- Four of these hang a 0.65 kg spray nozzle below a drone's motor mount.
- Datum: the mount's underside. Above it is a 6 mm aluminium plate with a through M4 thread; a motor and its guard sit on top of that plate.
- The nozzle's seat, a cover plate, has its upper face 63.5 mm below the datum. An M4 x 12 screw comes up through 4.5 mm of cover and flange.
- The pillars stand 49 x 78 mm apart.
- All four must end at one level, or the nozzle hangs crooked.
- They live in spray mist and steady rotor vibration.
- 3,200 a year.

A stud above and a thread below let the nozzle come off without disturbing the mount, provided that the stud holds tighter than the screw: with the cover on, no spanner reaches the pillar. So the stud goes in with high-strength thread lock and the screw with low-strength, which also keeps both from shaking loose. I turn the pillar from 8 mm hexagon bar, so a spanner holds it anywhere and no flats need milling. 6061, anodised, is ample for a quarter of 0.65 kg.

The body is 63.5 mm long. The M4 stud is 5.6 mm, so it stays inside the 6 mm plate and can't touch the motor or guard. Behind its thread is a groove 3 mm in diameter and 1.5 mm wide. Without it the unfinished last thread would jam before the shoulder seated, and the four ends wouldn't be level.

The lower end is tapped 10 mm deep. The screw reaches in 7.5 mm.

The part in build123d (millimetres):

```python
"""Nozzle pillar, drawn upside down: z = 0 is the mount's underside, and z runs down from there to the nozzle."""

import math
from collections import namedtuple
from build123d import *

DOWN = (0, 0, -1)
ADD = Mode.ADD
CUT = Mode.SUBTRACT
PITCH = {3: 0.5, 4: 0.7, 5: 0.8, 6: 1, 8: 1.25, 9.73: 0.907, 10: 1, 12: 1}  # 9.73 is G1/8; M10 and M12 are fine threads
LEAD_IN = 0.5
DRILL_POINT = 140
Bore = namedtuple("Bore", "at along d depth kind through", defaults=("drill", True))


def sin(degrees):
    return math.sin(math.radians(degrees))


def tan(degrees):
    return math.tan(math.radians(degrees))


def oblong(x0, x1, y0, y1, radius=0):
    return [(x0, y0, radius), (x1, y0, radius), (x1, y1, radius), (x0, y1, radius)]


def anticlockwise(corners):
    area = sum(a[0] * b[1] - b[0] * a[1] for a, b in zip(corners, corners[1:] + corners[:1]))
    return corners if area > 0 else corners[::-1]


def outline(corners):
    """A face through corners (x, y); a third number rounds that corner."""
    corners = anticlockwise(list(corners))
    points = [Vector(c[0], c[1]) for c in corners]
    bends = []
    for k, (corner, point) in enumerate(zip(corners, points)):
        back, on = (points[k - 1] - point).normalized(), (points[(k + 1) % len(points)] - point).normalized()
        radius, half = corner[2] if len(corner) > 2 else 0, back.get_angle(on) / 2
        crown = point + (back + on).normalized() * (radius / sin(half) - radius) if radius else None
        bends.append((point + back * (radius / tan(half)), crown, point + on * (radius / tan(half))))
    edges = []
    for (start, crown, end), (following, _, _) in zip(bends, bends[1:] + bends[:1]):
        if crown is not None:
            edges.append(Edge.make_three_point_arc(start, crown, end))
        if (following - end).length > 1e-6:
            edges.append(Edge.make_line(end, following))
    return Face(Wire(edges))


def spin(profile, at=Location(), mode=ADD):
    """Revolves a profile (radius, z) about the z axis of at."""
    return revolve(at * (Plane.XZ * outline(profile)), Axis.Z.located(at), mode=mode)


def post(d, start, end, at=Location(), mode=ADD):
    return spin([(0, start), (d / 2, start), (d / 2, end), (0, end)], at, mode)


def facing(point, direction):
    return Plane(Vector(point), z_dir=Vector(direction)).location


def drilled_depth(hole):
    """A blind thread has its tap drill three pitches deeper."""
    return hole.depth + (3 * PITCH[hole.d] if hole.kind == "tap" and not hole.through else 0)


def drill(holes):
    for hole in holes:
        r, depth = hole.d / 2, hole.depth + 0.2 * hole.through
        profile = [(0, -0.2), (r, -0.2), (r, depth)]
        if hole.kind == "ream":
            profile[1:2] = [(r + LEAD_IN, -0.2), (r + LEAD_IN, 0), (r, LEAD_IN)]
        if hole.kind == "tap" and not hole.through:
            r, depth = r - PITCH[hole.d] / 2, drilled_depth(hole)
            profile += [(r, hole.depth), (r, depth)]
        point = 0 if hole.through or hole.kind == "flat" else r / tan(DRILL_POINT / 2)
        spin(profile + [(0, depth + point)], facing(hole.at, hole.along), CUT)


MOUNT_LOW = 24
GUARD_LOW = -41
BELLY_T = 1.5
PILLAR_HEX, PILLAR_L, PILLAR_STUD = 8, MOUNT_LOW - GUARD_LOW - BELLY_T, 5.6
PILLAR_RELIEF = (3, 1.5)  # diameter and width of the groove behind the stud's thread, which lets the shoulder seat on the mount
PILLAR_TAP = Bore((0, 0, PILLAR_L), DOWN, 4, 10, "tap", False)
across = PILLAR_HEX
tip = -PILLAR_STUD
shoulder = 0
tap = PILLAR_TAP
relief = PILLAR_RELIEF

with BuildPart() as rod:
    with BuildSketch(Plane.XY.offset(shoulder)):
        RegularPolygon(across / 2, 6, major_radius=False)
    extrude(amount=tap.at[2] - shoulder)
    post(tap.d, tip, shoulder)
    if relief:
        neck, width = relief
        spin(oblong(neck / 2, tap.d / 2, shoulder - width, shoulder), mode=CUT)
    drill([tap])

result = rod.part
```
